We need the piece that throws the bolt of a mortise lock: a lug on a ring, at the middle of a lock cylinder. Datum: cylinder axis and mid-length, x to the key, mm. The lug must sweep R15 in a housing slot 10 wide whose floor lies 15.5 from the axis. The ring rides on two Ø12.95 shafts that end at x ±1.7, between Ø14.6 clips whose inner faces stand at x ±4.13; the barrel around it is Ø17. Two drivers enter it from either side and stop at x ±0.1: each has wings of Ø9.8 span, 3.2 thick, and the one at +x also has a Ø5.8 hub. Seen from the key, with the wings level and their middle 0.4 above the axis, the lug points 30° from straight down, towards 7 o'clock. Torque is up to 1.5 N·m over 25,000 cycles and 2.5 N·m at worst, lightly greased. 200,000 a year.

Every feature can lie along the axis, so I press the cam in sintered steel, then harden, tumble and blacken it. There is no undercut, and two punches a side are enough: one for ring and lug, one for the inner wall.

The ring is Ø16.2 and 8 mm wide, 0.13 mm clear of each clip. Its Ø13.1 bores leave 1.55 mm of wall. The lug is 5.5 mm thick and widens to 9.2 mm beyond a radius of 8.7 mm, outside the clips; that leaves 0.4 mm a side in the slot. The step has 12° of draft.

Between the bores stands a wall 3.2 mm thick. Its opening is a Ø6 hole with a 3.4 mm slot of Ø10.1 span, 0.4 mm off centre, so the wings fit at one angle only. Each driver engages 1.5 mm. With the contacts about 7 mm apart, 2.5 N·m presses 360 N on about 1.5 x 2 mm, or 120 MPa, which hardened steel bears.

The model, in CadQuery:

```python
"""Cam. Z runs along the cylinder axis toward the key (the brief's x), from mid-length; the lug points to -Y."""

from math import radians, tan
import cadquery as cq

KEYWAY_W = 2.6
CAM_D, CAM_W = 16.2, 8
LUG_R, LUG_T, LUG_W, LUG_ROOT, LUG_CORNER = 15, 5.5, 9.2, 8.7, 1  # sweeps R15 as in DIN 18252
LUG_DRAFT = 12
LUG_REST = 30  # degrees from straight down when the key can be drawn
CAM_BORE_D, CAM_WALL = 13.1, 3.2
HUB_HOLE_D = 6
DRIVE_SLOT_D = 10.1
DRIVE_SLOT_W = 3.4
WING_OFFSET = (DRIVE_SLOT_W - KEYWAY_W) / 2  # off the axis, so that the wings enter the cam at one angle only


def drive_section(hub_d, span, thickness):
    """A round hub with two wings: the shape of the opening in the cam's wall."""
    wings = cq.Workplane().box(2 * span, thickness, CAM_W).translate((0, WING_OFFSET, 0))
    return (
        cq.Workplane()
        .cylinder(CAM_W, span / 2)
        .intersect(wings)
        .union(cq.Workplane().cylinder(CAM_W, hub_d / 2))
    )


def cam_outline():
    lug = (
        cq.Workplane()
        .box(LUG_T, 2 * LUG_R, LUG_W)
        .translate((0, -LUG_R, 0))
        .intersect(cq.Workplane().cylinder(LUG_W, LUG_R))
    )
    return (
        cq.Workplane()
        .cylinder(LUG_W, CAM_D / 2)
        .union(lug)
        .edges("|Z")
        .filter(lambda e: abs(abs(e.Center().x) - LUG_T / 2) < 0.01)
        .fillet(LUG_CORNER)
    )


def cam_opening():
    return drive_section(HUB_HOLE_D, DRIVE_SLOT_D, DRIVE_SLOT_W).rotate((0, 0, 0), (0, 0, 1), LUG_REST)


step = (LUG_W - CAM_W) / 2
# the ring is narrower than the lug, to leave room for the clips
relief = (
    cq.Workplane("YZ")
    .polyline([
        (-LUG_ROOT, CAM_W / 2),
        (CAM_D, CAM_W / 2),
        (CAM_D, LUG_W / 2),
        (-LUG_ROOT - step * tan(radians(LUG_DRAFT)), LUG_W / 2),
    ])
    .close()
    .extrude(CAM_D, both=True)
)
bore = cq.Workplane("XY").workplane(offset=CAM_WALL / 2).circle(CAM_BORE_D / 2).extrude(CAM_W)

cam = (
    cam_outline()
    .cut(relief)
    .cut(relief.mirror("XY"))
    .cut(bore)
    .cut(bore.mirror("XY"))
    .cut(cam_opening())
)

result = cam
```
